- A frame member for a toy robot, used once across the hips and twice as an upright chest post. With 50,000 robots a year, that makes 150,000.
- Datum: the middle of its long outer face. M4 bolts pass through this face at 0 and ±25.4 mm; other models use every 12.7 mm step between.
- Its two end faces are square to the long face, with their outsides 64.4 mm apart. Each takes an M4 bolt 7.5 mm from the long outer face.
- Strips 0.8 mm thick, with round ends of 5.9 mm radius about those end bolts, lie against the outside of an end face or against its inside.
- Bolt heads 7 mm across sit inside, on the ±25.4 mm bolts.
- At the hips, each end is pushed up with 1.4 N while, at worst, the load rests on the middle.
- Handled by children; kept indoors.

Three faces with bolts in two directions call for a strip with both ends turned up. It is stamped from 0.8 mm DC01: pierced, notched, bent and parted in one die, then tumbled and powder coated.

The inside bend radius is 0.8 mm. A strip lying inside an end face then has 7.5 − 0.8 − 0.8 = 5.9 mm from its bolt to the start of the bend, exactly its end radius. A larger radius would lift it off the face.

The long face has five holes on the 12.7 mm grid, so the outer ones sit 6.8 mm from the ends' outsides. A 7 mm bolt head there clears the bend by 6.8 − 1.6 − 3.5 = 1.7 mm.

The strip is 11.8 mm wide with round ends. At the middle hole the hip load gives 1.4 × 32.2 = 45 N mm. The section yields at 7.5 × 0.8²/6 × 200 = 160 N mm.

CAD program (build123d, mm):

```python
"""Long double angle strip."""

from build123d import *

PITCH = 12.7
SHEET = 0.8
WIDTH = 11.8
HOLE = 4.3  # clears M4 and the 4 mm shafts after coating
BEND_R = 0.8
TAB_HOLE = 7.5  # from the outside of a bend to the hole in its tab
TAB = TAB_HOLE + WIDTH / 2
WEB_END = 6.8  # from the last hole of a web to the outside of its tab
LONG_WEB = 5


def bent_section(*corners):
    """The section of bent sheet in the XZ plane, about the corners of its middle line."""
    with BuildSketch(Plane.XZ) as section:
        with BuildLine():
            FilletPolyline(*corners, radius=BEND_R + SHEET / 2)
            offset(amount=SHEET / 2)
        make_face()
    return section.sketch


def tab_outline():
    """A round-ended tab with its hole, seen along X."""
    with BuildSketch(Plane.YZ) as outline:
        SlotOverall(2 * TAB, WIDTH, rotation=90)
        with Locations((0, TAB_HOLE)):
            Circle(HOLE / 2, mode=Mode.SUBTRACT)
    return outline.sketch


holes = LONG_WEB

half = (holes - 1) * PITCH / 2 + WEB_END
x, z = half - SHEET / 2, SHEET / 2
with BuildPart() as strip:
    extrude(bent_section((-x, TAB + 1), (-x, z), (x, z), (x, TAB + 1)), amount=WIDTH / 2, both=True)
    extrude(tab_outline(), amount=half, both=True, mode=Mode.INTERSECT)
    with GridLocations(PITCH, 0, holes, 1):
        Hole(HOLE / 2)

result = strip.part
```
